A belt drive runs in the open side of a robot's forearm beam and must be shut off from weld spatter and from fingers. The beam's machined rim is the datum plane, and the wrist axis is the origin. The rim follows a band round four circles: radius 48 mm at the origin, 32 mm at 261 mm back and 68 mm down, 24 mm at 359 back and 76 down, and 16 mm at 367 back and 28 up, all drawn in by 1.7 mm. Ten M4 threads sit in the middle of its 8 mm wall: on each long edge at 45, 143, 241 and 339 mm back, and two at 42.3 mm radius, ±40° from straight ahead. The motor's pulley stands 6.5 mm out of the rim, and the wrist pulley's 18 mm hub with its screw stands out 14 mm. Output is 400 a year.

Only the wrist pulley's hub stands far out, so the cover is a shallow dish with a round cap over that hub. The dish rises 11.5 mm above the rim and the cap 19 mm. With 3.5 mm walls, both pass the turning parts with 1.5 mm to spare. A dish of the cap's full height would make the whole forearm wider.

The shape has two depths and a curved outline about 427 mm long. That suits a sand casting in A356 at this volume; a pressing would need dies. The sides have draft and the outer edges are rounded.

A flat land 11 mm wide lies on the rim and is milled, so it can be sealed. At each of the ten screws a 9.5 mm notch is cut down to a 4 mm seat. The heads sit low there, and short M4 screws suffice.

The model, in build123d:

```python
"""Right beam cover.

X points forward, Y to the left and Z up. The wrist axis lies at X = 685, Z = 0, and the beam's rim at Y = -83.
The cover is drawn as its left twin, on a rim at Y = 83, and mirrored at the end.
"""

import math
from dataclasses import dataclass
from functools import cache
from build123d import *

FOREARM = 685
DRAFT = math.tan(math.radians(1.2))
LEAD_IN = 0.5
COARSE = {3: 0.5, 4: 0.7, 5: 0.8, 6: 1, 8: 1.25, 10: 1.5, 12: 1.75}
TAP_DRILL = {3: 2.5, 4: 3.3, 5: 4.2, 6: 5, 8: 6.8, 10: 8.5, 12: 10.2}
CLEARANCE = {3: 3.4, 4: 4.5, 5: 5.5, 6: 6.6, 8: 9, 10: 11, 12: 13.5, 16: 18}
DRILL_POINT = 140
ORIGIN = (0, 0)
WAYS = {"+x": (1, 0, 0), "-x": (-1, 0, 0), "+y": (0, 1, 0), "-y": (0, -1, 0), "+z": (0, 0, 1), "-z": (0, 0, -1)}


def spot(axis, h, u=0, v=0):
    """The point at h along an axis; (u, v) are the two other coordinates, in the order X, Y, Z."""
    return Vector({"x": (h, u, v), "y": (u, h, v), "z": (u, v, h)}[axis])


def level(axis, h):
    """The sketch plane across an axis at h, with the coordinates (u, v)."""
    return {"x": Plane.YZ.offset(h), "y": Plane.XZ.offset(-h), "z": Plane.XY.offset(h)}[axis]


def seat(way, h, at=ORIGIN):
    """The place of a piece whose own z points along way."""
    return Plane(spot(way[1], h, *at), x_dir=(0, 1, 0) if way[1] == "x" else (1, 0, 0), z_dir=WAYS[way]).location


def polar(radius, angle, at=ORIGIN):
    return at[0] + radius * math.cos(math.radians(angle)), at[1] + radius * math.sin(math.radians(angle))


def arcs(circles, inset=0):
    """An outline is a band laid anticlockwise round circles (u, v, r); a negative r is a hollow. Gives each circle's arc: centre, radius, first and last angle."""
    normals = [math.degrees(math.atan2(b[1] - a[1], b[0] - a[0]) - math.acos((a[2] - b[2]) / math.dist(a[:2], b[:2]))) for a, b in zip(circles, [*circles[1:], circles[0]])]
    return [((u, v), r - inset, first, first + (last - first) % 360 - 360 * (r < 0)) for (u, v, r), first, last in zip(circles, [normals[-1], *normals], normals)]


def band(circles, inset=0):
    """The face inside an outline."""
    bows = [[polar(r, angle, centre) for angle in (first, (first + last) / 2, last)] for centre, r, first, last in arcs(circles, inset)]
    edges = [e for a, b in zip(bows, [*bows[1:], bows[0]]) for e in (Edge.make_three_point_arc(*a), Edge.make_line(a[2], b[0]))]
    return Face(Wire(edges))


def drafted(axis, circles, start, end, parting, rounds=(0, 0), inset=0):
    """An outline drawn from start to end, widest at the parting, with the edges of its two ends rounded."""
    heights = sorted({start, end, min(max(parting, start), end)})
    solid = Solid.make_loft([(level(axis, h) * band(circles, inset + DRAFT * abs(h - parting))).outer_wire() for h in heights], ruled=True)
    for radius, index in zip(rounds, (0, -1)):
        if radius:
            solid = solid.fillet(radius, solid.faces().sort_by(Axis((0, 0, 0), spot(axis, 1)))[index].edges())
    return solid


def section(points):
    """The face inside a polygon of points (x, y); a third number rounds that corner."""
    face = Face(Wire.make_polygon([p[:2] for p in points]))
    for x, y, radius in (p for p in points if len(p) > 2):
        face = face.fillet_2d(radius, [face.vertices().sort_by_distance((x, y, 0))[0]])
    return face


def turned(axis, profile, at=ORIGIN):
    """A profile of points (diameter, h), revolved about a line along the axis."""
    return seat("+" + axis, 0, at) * Solid.revolve(Plane.XZ * section([(p[0] / 2, *p[1:]) for p in profile]), 360, Axis.Z)


@dataclass(frozen=True)
class Holes:
    """Like holes whose mouths lie at h and look along way; swing turns them about their link's own axis, so that they stand square on a round wall."""
    way: str
    h: float
    points: list
    d: float
    depth: float
    tapped: bool = False
    through: bool = False
    pitch: float = 0
    point: float = DRILL_POINT
    swing: tuple = (0, 0, 0)

    @property
    def lead(self):
        return self.pitch or COARSE[self.d]

    @property
    def drill(self):
        return (self.d - self.pitch if self.pitch else TAP_DRILL[self.d]) if self.tapped else self.d

    @property
    def drilled(self):
        return self.depth + (2 * self.lead if self.tapped and not self.through else 0)

    def places(self, lift=0):
        return [Rot(*self.swing) * seat(self.way, self.h, p) * Pos(0, 0, lift) for p in self.points]

    def threads(self):
        return [{"male": False, "d": self.d, "pitch": self.lead, "from": list(a.position), "to": list(b.position)} for a, b in zip(self.places(), self.places(-self.depth))]


def clear(way, h, points, size, depth):
    return Holes(way, h, points, CLEARANCE[size], depth, through=True)


def drill(*patterns):
    """Takes the holes out of the part that is being built; blind ones end in the drill's point."""
    for holes in patterns:
        tip = holes.drilled + holes.drill / 2 / math.tan(math.radians(holes.point / 2))
        floor = [(0, -holes.depth)] if holes.through else [(holes.drill, -holes.depth), (holes.drill, -holes.drilled)] * holes.tapped + [(0, -tip)]
        with Locations(*holes.places()):
            add(turned("z", [(0, 0), (holes.d, 0), (holes.d, -holes.depth), *floor]), mode=Mode.SUBTRACT)


@dataclass(frozen=True)
class Bore:
    """A round seat or recess from its mouth down to its floor, with a lead-in chamfer."""
    axis: str
    d: float
    mouth: float
    floor: float
    at: tuple = ORIGIN
    lead: float = LEAD_IN


def bore(*bores):
    for b in bores:
        out = math.copysign(1, b.mouth - b.floor)
        mouth = [(b.d, b.mouth - out * b.lead), (b.d + 2 * b.lead, b.mouth)] if b.lead else [(b.d, b.mouth)]
        add(turned(b.axis, [(0, b.floor), (b.d, b.floor), *mouth, (0, b.mouth)], b.at), mode=Mode.SUBTRACT)


WRIST_AT = (FOREARM, 0)
BEAM_OUT = 83
BEAM_WALL = 8
TIP_R = 48
BEAM_TOP = 44
MOTOR_BOX_UNDER = -100
BEAM_OUTLINE = [(326, MOTOR_BOX_UNDER + 24, 24), (424, MOTOR_BOX_UNDER + 32, 32), (*WRIST_AT, TIP_R), (318, BEAM_TOP - 16, 16)]
BEAM_RIM_INSET = DRAFT * BEAM_OUT
COVER_SCREW_X = [346, 444, 542, 640]
COVER_RIM, COVER_HEIGHT, COVER_WALL, COVER_LAND, CAP_HEIGHT, CAP_D, NOTCH_D = 4, 11.5, 3.5, 11, 19, 72, 9.525


def cover_screws():
    """Five screws along the upper edge of a beam and five along the lower."""
    low, knee, tip, high = arcs(BEAM_OUTLINE, BEAM_RIM_INSET + BEAM_WALL / 2)

    def between(a, b, xs):
        (x0, z0), (x1, z1) = polar(a[1], a[3], a[0]), polar(b[1], b[2], b[0])
        return [(x, z0 + (z1 - z0) * (x - x0) / (x1 - x0)) for x in xs]
    return between(low, knee, COVER_SCREW_X[:1]) + between(knee, tip, COVER_SCREW_X[1:]) + [polar(tip[1], angle, tip[0]) for angle in (-40, 40)] + between(tip, high, COVER_SCREW_X[::-1])


def beam_cover_body():
    """The left cover is a flat dish with a round cap over the pulley's hub."""
    top = BEAM_OUT + COVER_HEIGHT
    with BuildPart() as body:
        add(drafted("y", BEAM_OUTLINE, BEAM_OUT - 2, top, BEAM_OUT - 2, (0, 4), BEAM_RIM_INSET))
        add(turned("y", [(0, top - 1), (CAP_D, top - 1), (CAP_D - 3, BEAM_OUT + CAP_HEIGHT, 3), (0, BEAM_OUT + CAP_HEIGHT)], WRIST_AT))
    return body.part


def beam_cover_room():
    floor, cap = BEAM_OUT + COVER_HEIGHT - COVER_WALL, BEAM_OUT + CAP_HEIGHT - COVER_WALL
    with BuildPart() as room:
        add(drafted("y", BEAM_OUTLINE, BEAM_OUT - 14, floor, BEAM_OUT - 2, (0, 1), BEAM_RIM_INSET + COVER_LAND))
        add(turned("y", [(0, floor - 1.5), (CAP_D - 9, floor - 1.5), (CAP_D - 11, cap, 2), (0, cap)], WRIST_AT))
    return room.part


@cache
def make_left_beam_cover():
    with BuildPart() as cover:
        add(beam_cover_body())
        add(beam_cover_room(), mode=Mode.SUBTRACT)
        split(bisect_by=level("y", BEAM_OUT), keep=Keep.BOTTOM)
        bore(*[Bore("y", NOTCH_D, BEAM_OUT + CAP_HEIGHT, BEAM_OUT + COVER_RIM, at, 0) for at in cover_screws()])
        drill(clear("+y", BEAM_OUT + COVER_RIM, cover_screws(), 4, COVER_RIM))
    return cover.part


with BuildPart() as cover:
    add(mirror(make_left_beam_cover(), Plane.XZ, mode=Mode.PRIVATE))

result = cover.part
```
